A robot's elbow is moved from the shoulder: a crank pushes and pulls this link, which turns the forearm. Datum: the line between the two pins, and the link's mid-plane square to them.

- The pins are parallel, 600 mm apart.
- On each sits a sealed, self-aligning roller bearing, 25 × 52 × 23 mm, centred on the mid-plane.
- Worst force along the line: 20.6 kN, both ways.
- On one side, the faces of crank and forearm lug lie 15 mm from the mid-plane.
- A turning housing passes 34 mm from the upper pin's axis.
- More than 60 mm from either pin, stay within 15 mm of the line: with the arm leaned fully back, the link passes over a motor's cap.
- Indoor use, 50 robots a year with one link each.

Pushing is the harder case for a link this long. The shank is 26 mm wide and 18 mm thick with rounded edges. Its weaker direction has about 10,600 mm⁴, so it buckles at π² × 169,000 × 10,600 / 600² = 49 kN, 2.4 times the load. In plain pull its 433 mm² see 48 MPa.

The eyes are the weakest section. The turning housing keeps them small: they reach 33 mm past the pin, which leaves 1 mm. Beside the bearing that gives walls of just under 5 mm, 27 mm wide, and 79 MPa on average. Local peaks will be higher, so I choose ductile iron, which bears reversing load far better than grey.

Sand casting makes shank and eyes in one, split at the mid-plane. The eyes are faced to 13.5 mm each side, clearing crank and lug by 1.5 mm. Each bore ends in a 2 mm lip that stops the pressed-in bearing. The shank's sides lie 13 mm from the line, 2 mm inside the limit, so a casting bowed by more than 1 mm is straightened before boring.

The outer end of each eye is cast 3 mm long, then milled to a radius of 33 mm about its bore, in the same clamping as the bores. Left as cast, it could stand more than 1 mm proud and rub on the turning housing. Both ends get this cut, so the link fits either way up.

The model, in CadQuery:

```python
"""Parallel rod. It carries 21 kN when the elbow's drive gives its peak at the end of the range, less than half of what its roller bearings bear at rest."""

import cadquery as cq

LOWER_ARM = 600
ROD_BEARING = "22205"
ROD_EYE = 31
ROD_END = 33  # radius to which the eyes' outer ends are milled
ROD_HALF = 13.5
DRAFT, STOCK = 1.5, 3  # of sand castings: degrees, and machining allowance

ROLLER_BEARINGS = {"22205": (25, 52, 23)}  # spherical rollers, sealed: C0 44 kN


def nest(outside):
    """The bore round a bearing's outer ring, M7 to N7."""
    return round(outside - (0.02 if outside >= 47 else 0.01), 2)


ends, (_, outside, width) = [(0, 0), (0, LOWER_ARM)], ROLLER_BEARINGS[ROD_BEARING]
out = ROD_END - ROD_EYE + STOCK  # the eyes' outer ends are cast long, for the cut that clears the turning housing

bar = (
    cq.Workplane("XY")
    .center(0, LOWER_ARM / 2)
    .slot2D(LOWER_ARM - 30 + 2 * 13, 2 * 13, 90)
    .extrude(9, taper=DRAFT)
    .faces(">Z")
    .edges()
    .fillet(6)
)
eyes = (
    cq.Workplane("XY")
    .pushPoints([(0, (2 - out) / 2), (0, LOWER_ARM - (2 - out) / 2)])
    .slot2D(out + 2 + 2 * ROD_EYE, 2 * ROD_EYE, 90)
    .extrude(ROD_HALF, taper=DRAFT)
)
rod = bar.union(eyes).mirror("XY", union=True)

contour = (
    cq.Workplane("XY", origin=(0, LOWER_ARM / 2, 0))
    .slot2D(LOWER_ARM + 2 * ROD_END, 2 * ROD_END, 90)
    .extrude(ROD_HALF, both=True)
)
rod = rod.intersect(contour)

# Bored seats with a lead-in chamfer
seats = (
    cq.Workplane("XY", origin=(0, 0, -ROD_HALF))
    .pushPoints(ends)
    .circle(nest(outside) / 2)
    .extrude(ROD_HALF + width / 2)
)
openings = (
    cq.Workplane("XY", origin=(0, 0, -ROD_HALF))
    .pushPoints(ends)
    .circle((outside - 6) / 2)
    .extrude(2 * ROD_HALF)
)
result = (
    rod.cut(seats)
    .cut(openings)
    .faces("<Z")
    .edges(cq.selectors.RadiusNthSelector(0))
    .chamfer(0.8)
)
```
